Please design the foot that holds a flag pole on the right flank of a delivery robot.

Datum: the flank's flat outer face, x outward, y rearward, z up from the ground. The pole is a 7 mm glass-fibre rod, 680 mm long. Its lower end belongs at y −40, z 470, and it leans back by 1.2 degrees. It must stand clear of the flank. Two M5 screws come from inside the shell at z 435, y −45 and −9, and reach about 7 mm beyond the outer face. Their holes go into the robot's dry interior, so the joint must keep out rain to IP55.

In a 20 m/s gust the flag pulls with 4 N, 577 mm above the pole's foot, and the rod adds its own drag: 2.7 N·m at the foot in all. Sun and frost. 150 a year.

A leaning socket on a flat base would need a mould with slides, so I print it in PA12. The base is a 70 mm disc, 24 mm thick. A groove in its back, 58 mm inside and 1.5 mm deep, takes a 2 mm O-ring that is squeezed by a quarter and encloses both screw holes. The 6 mm holes are 11 mm deep for brass inserts, since threads in nylon would wear.

The pole's axis stands 14 mm off the flank, so the stalk, just under 23 mm at its thickest, clears the shell by a little over 2.5 mm. The stalk grips the rod over 76 mm and tapers to 12 mm at the top. Its weakest section is the 16 mm neck at the disc: 2.7 N·m there gives about 7 MPa.

A pocket between the screws leaves a 3 mm front wall and saves powder. The pole's bore is 7.1 mm, for adhesive. A printed hole can come out too tight for the rod, so it is cleared with a 7.1 mm drill after printing.

CAD program (CadQuery, mm):

```python
"""Flag mount. Here x runs from the robot's middle plane and outward is -x: the flank's outer face lies at x = -258. y and z are the brief's."""

import cadquery as cq

HALF_W = 258
WALL = 3
MOUNT_Y, MOUNT_Z, MOUNT_D, MOUNT_T, MOUNT_PITCH = -27, 440, 70, 24, 36
MOUNT_SEAL_R, MOUNT_GROOVE = 29, (2.7, 1.5)  # O-ring 58 x 2
POLE_X = -272
POLE_Y = -40
POLE_Z = 470
POLE_D = 7
POLE_LEAN = 1.2
SIDES = (1, -1)

SEAT_PLAY = 0.1


def on_flank(y=MOUNT_Y, z=MOUNT_Z):
    """A workplane in (y, z) on the flank's outer face."""
    return cq.Workplane("YZ", origin=(-HALF_W, y, z))


MOUNT_SCREWS = [(s * MOUNT_PITCH / 2, -5) for s in SIDES]
POLE_PLACE = cq.Location((POLE_X, POLE_Y, POLE_Z), (-POLE_LEAN, 0, 0))

profile = (
    cq.Sketch()
    .polygon([(0, -15), (8, -15), (8, 4), (11.5, 16), (11, 36), (6.5, 56), (6, 76), (0, 76), (0, -15)])
    .vertices(cq.selectors.NearestToPointSelector((11.5, 16, 0)))
    .fillet(10)
    .reset()
    .vertices(cq.selectors.NearestToPointSelector((11, 36, 0)))
    .fillet(20)
    .reset()
    .vertices(cq.selectors.NearestToPointSelector((6.5, 56, 0)))
    .fillet(20)
    .reset()
)
stalk = cq.Workplane("XZ").placeSketch(profile).revolve(360, (0, 0, 0), (0, 1, 0))

bore = cq.Workplane(cq.Plane(POLE_PLACE)).circle((POLE_D + SEAT_PLAY) / 2).extrude(80)
screws = on_flank().pushPoints(MOUNT_SCREWS).circle(3).extrude(-11)
pocket = on_flank(z=MOUNT_Z - 6).rect(22, 40).extrude(-(MOUNT_T - WALL)).edges("|X").fillet(8)
groove = (
    on_flank()
    .circle(MOUNT_SEAL_R + MOUNT_GROOVE[0])
    .circle(MOUNT_SEAL_R)
    .extrude(-MOUNT_GROOVE[1])
)

result = (
    on_flank()
    .circle(MOUNT_D / 2)
    .extrude(-MOUNT_T)
    .faces("<X")
    .edges()
    .fillet(4)
    .union(cq.Workplane(obj=stalk.val().moved(POLE_PLACE)))
    .cut(bore)
    .cut(screws)
    .cut(pocket)
    .cut(groove)
)
```
